This part closes the turning end of a small gimbal motor and joins shaft, magnet ring and camera cradle. Heights in mm are from its outer face; x passes through the middle of one magnet.

- Shaft: ground seat 3.02 across, entering from inside; its 4.8 flange must stop at 4.9.
- Steel ring: bore 26.00, outside 27.8, lower end at 2.5.
- Fourteen magnets bonded in the ring, evenly spaced: 4 wide, 8 long, between radii 11.3 and 12.98, lower ends at 5.5.
- Fixed coils come down to 3.85 between radii 6.1 and 10.3; the fixed core, radius 11, starts at 5.7.
- Cradle: flat face, four M2 screws on a 12 circle at 45° to x, entering up to 3.
- Torque 0.048 N m; cradle load 4.4 N.
- Visible, in bright metallic orange, and light.
- 20,000 a year.

The cap has to be light, take a bright orange anodise and hold two press fits true to each other. 6061-T6 bar does this, with spigot and bore turned in one chucking.

The hub is 8 mm across and 4.9 mm high, so the shaft's flange lands on its end. Its 3.00 mm reamed bore grips the seat by 0.02 mm. The spigot is 26.04 mm, 0.04 mm tight in the ring, and bored to 23.8 mm, which clears the core by 0.9 mm a side.

The spigot rises to 6.3 mm, 0.8 mm past the magnets' lower ends. Fourteen milled notches, 4.1 mm wide, take those ends, so the magnets space themselves without a jig.

A 2 mm web gives the M2 screws five pitches of thread and stays 1.85 mm below the coils. A screw that enters 3 mm still clears them by 0.85 mm.

The part in CadQuery (millimetres):

```python
"""End cap. Floor of the rotor's bell, with the shaft's hub and the ring's spigot; the origin is the middle of its outer face."""

import cadquery as cq

BODY_D = 27.8
CAP_H = 2.5
RING_H = 11.0
SHAFT_D = 3.0
EDGE = 0.3
CORE_Z = 5.7
POLES = 14
RING_BORE = 26.0
MAGNET_L = 8.0
MAGNET_W = 4.0
MAGNET_Z = CAP_H + RING_H - MAGNET_L
WEB_T = 2.0
SPIGOT_D, SPIGOT_BORE = RING_BORE + 0.04, 23.8  # pressed into the ring
COMB_H, COMB_W = 0.8, MAGNET_W + 0.1  # notches that space the magnets
FLANGE_T = 0.8
HUB_D, HUB_H = 8.0, CORE_Z - FLANGE_T
HUB_BORE = SHAFT_D  # reamed H7
M2 = 2.0
LOAD_CIRCLE, LOAD_HOLES, LOAD_ANGLE = 12.0, 4, 45.0  # M2 holes for the camera's cradle; screws may enter 3


def turned(*outline):
    """Round piece about z, from the (diameter, height) corners of its half section."""
    return (
        cq.Workplane("XZ")
        .polyline([(d / 2, z) for d, z in outline])
        .close()
        .revolve(360, (0, 0), (0, 1))
    )


top = MAGNET_Z + COMB_H
cap = turned(
    (HUB_BORE + 2 * EDGE, 0), (BODY_D - 2 * EDGE, 0), (BODY_D, EDGE), (BODY_D, CAP_H),
    (SPIGOT_D, CAP_H), (SPIGOT_D, top - EDGE), (SPIGOT_D - 2 * EDGE, top), (SPIGOT_BORE, top),
    (SPIGOT_BORE, WEB_T), (HUB_D, WEB_T), (HUB_D, HUB_H),
    (HUB_BORE + 2 * EDGE, HUB_H), (HUB_BORE, HUB_H - EDGE), (HUB_BORE, EDGE),
)

# A notch for each magnet
notches = (
    cq.Workplane("XY")
    .workplane(offset=MAGNET_Z)
    .polarArray(SPIGOT_BORE / 2, 0, 360, POLES)
    .rect(COMB_W, COMB_W)
    .extrude(COMB_H)
)
load_holes = (
    cq.Workplane("XY")
    .polarArray(LOAD_CIRCLE / 2, LOAD_ANGLE, 360, LOAD_HOLES)
    .circle(M2 / 2)
    .extrude(WEB_T)
)

result = cap.cut(notches).cut(load_holes)
```
